A motor's rear ball bearing fixes the shaft lengthwise and must not shift, because an encoder gap depends on it. This part holds its outer ring in the bracket.

Datum: the bearing's rear face, z rearward.

- Bearing: Ø19 outside, proud of the bracket's Ø27.4 boss by 0.15. Only the outer ring may be touched; the inner one, Ø10.2 outside, turns.
- Fixing points: three M2 threads, 5.6 deep, at radius 11.4 and angles 30°, 150° and 270°.
- Thrust: 79 N rearward, from 59 N of shaft load and 20 N of preload.
- A Ø8.4 hub turns through the middle.
- Surrounding ring: Ø27.6 inside. Two Ø5 screw heads stand at radius 16, at 0° and 180°, from z = 0.65 up.
- A deck lies at z = 3.65, above any screw heads.
- 60,000 a year; it should fit whichever way it is laid in.

A flat part with four holes, needed 60,000 times a year, is a stamping: 1 mm DC01 steel, zinc-plated. Each screw carries only 79 / 3 = 26 N of the thrust.

The 16 mm bore laps the bearing's outer ring by 1.5 mm and clears the inner ring by 2.9 mm. The bearing stands 0.15 mm proud, so the plate presses on the ring before it can touch the boss.

The three 2.3 mm holes need material out to a radius of 13.6 mm. A round plate of that size would overlap the neighbouring screw heads, which begin at 13.5 mm. The outline is therefore a rounded hexagon, 26 mm across flats. Its flats face the heads with 0.5 mm clearance, and the holes lie at three of its corners. It repeats every 120° and reads the same turned over, so no fitting position is wrong.

The model, in CadQuery:

```python
"""Bearing retainer."""

import math
import cadquery as cq

RETAINER_OD, RETAINER_ID, RETAINER_T, RETAINER_SCREW_R = 27.2, 16, 1, 11.4
RETAINER_FLATS = 26  # a rounded hexagon, which clears the two neighbouring screw heads whichever way it is laid in
RETAINER_CORNER = (RETAINER_FLATS - RETAINER_OD * math.cos(math.radians(30))) / 2 / (1 - math.cos(math.radians(30)))
RETAINER_HOLE = 2.3


def polar(radius, angle):
    return radius * math.cos(math.radians(angle)), radius * math.sin(math.radians(angle))


RETAINER_SPOTS = [polar(RETAINER_SCREW_R, a) for a in (30, 150, 270)]

retainer = (
    cq.Workplane("XY")
    .polygon(6, RETAINER_FLATS / math.cos(math.radians(30)))
    .extrude(RETAINER_T)
    .edges("|Z")
    .fillet(RETAINER_CORNER)
    .rotate((0, 0, 0), (0, 0, 1), 30)
    .faces(">Z")
    .workplane(origin=(0, 0, 0))
    .hole(RETAINER_ID)
    .pushPoints(RETAINER_SPOTS)
    .hole(RETAINER_HOLE)
)

result = retainer
```
